Two leads, each 1.9 mm thick, run from a motor to a circuit board inside a gripper. The robot shakes them, and near them spin a motor's rotor and a brake disc. This part keeps them in place.

It hangs under two aluminium pads, 7 mm wide, with M2.5 threads 38 mm apart. Take the pads' faces as height zero and the midpoint between the threads as centre. Walls stand 23.8 mm from the centre at both ends. The floor lies 9.5 mm below. On one side the motor's body comes within 8.6 mm of the line through the threads, on the other a sensor board within 5.7 mm.

The leads cross that line at right angles, 10.5 and 14 mm from the centre toward the same end, about 7 mm below the pads. They are put in last, by hand, from the floor side. The chamber is dry but warm. Yearly need: 1,500.

The holder is a bridge, 47 x 9.5 x 9 mm, open toward the floor. It clears the end walls by 0.3 mm, the sensor board by about 1 mm and the floor by 0.5 mm. As an open box it is stiff with walls of only 1.5 mm and a 2 mm top.

Each lead has its own notch, cut through both side walls from the open rim, 3 mm deep. At 1.8 mm the notches are 0.1 mm narrower than the leads, so a lead is pressed in by thumb and stays. Two grips, 8 mm apart, also keep it straight as it passes.

Two 2.9 mm holes take M2.5 screws, whose heads sink into the hollow.

PA6-GF30 stays stiff beside a warm motor. The part is moulded with 1° of draft inside and out, parted at the rim. Notches and holes all open in the direction of draw, so the mould needs no slides.

CAD program (CadQuery, mm):

```python
"""Cable holder."""

import cadquery as cq


def quartered(corners):
    """A whole outline from the corners (x, y) of its first quarter."""
    half = corners + [(-x, y) for x, y in reversed(corners)]
    return half + [(-x, -y) for x, y in half]


CLEARANCE = {1.6: 1.8, 2: 2.4, 2.5: 2.9, 3: 3.4}  # ISO 273
HOLDER_L = 47
HOLDER_W = 9.5
HOLDER_H = 9
HOLDER_WALL = 1.5
HOLDER_CHAMFER = 2.5
HOLDER_DRAFT = 1
HOLDER_SCREWS = [(0, 19), (0, -19)]
MOTOR_LEAD_D, HALL_NOTCH_Y, PHASE_NOTCH_Y, NOTCH_H = 1.9, -14, -10.5, 3  # each of the motor's leads is pressed into a notch of its own in both walls
NOTCH_W = MOTOR_LEAD_D - 0.1


def holder_outline(inset=0):
    x, y, c = HOLDER_W / 2 - inset, HOLDER_L / 2 - inset, HOLDER_CHAMFER - 0.6 * inset
    return quartered([(x, y - c), (x - c, y)])


def drafted(outline, height):
    return (
        cq.Workplane("XY", origin=(0, 0, -HOLDER_H))
        .polyline(outline)
        .close()
        .extrude(height, taper=HOLDER_DRAFT)
    )


notches = (
    cq.Workplane("YZ")
    .pushPoints([(HALL_NOTCH_Y, -HOLDER_H), (PHASE_NOTCH_Y, -HOLDER_H)])
    .slot2D(2 * NOTCH_H, NOTCH_W, 90)
    .extrude(HOLDER_W, both=True)
)

holder = (
    drafted(holder_outline(), HOLDER_H)
    .cut(drafted(holder_outline(HOLDER_WALL), HOLDER_H - HOLDER_WALL - 0.5))
    .faces("|Z")
    .faces(">Z[-2]")
    .edges()
    .fillet(0.5)
    .cut(notches)
    .faces(">Z")
    .workplane(origin=(0, 0, 0))
    .pushPoints(HOLDER_SCREWS)
    .hole(CLEARANCE[2.5], HOLDER_H)
)

result = holder
```
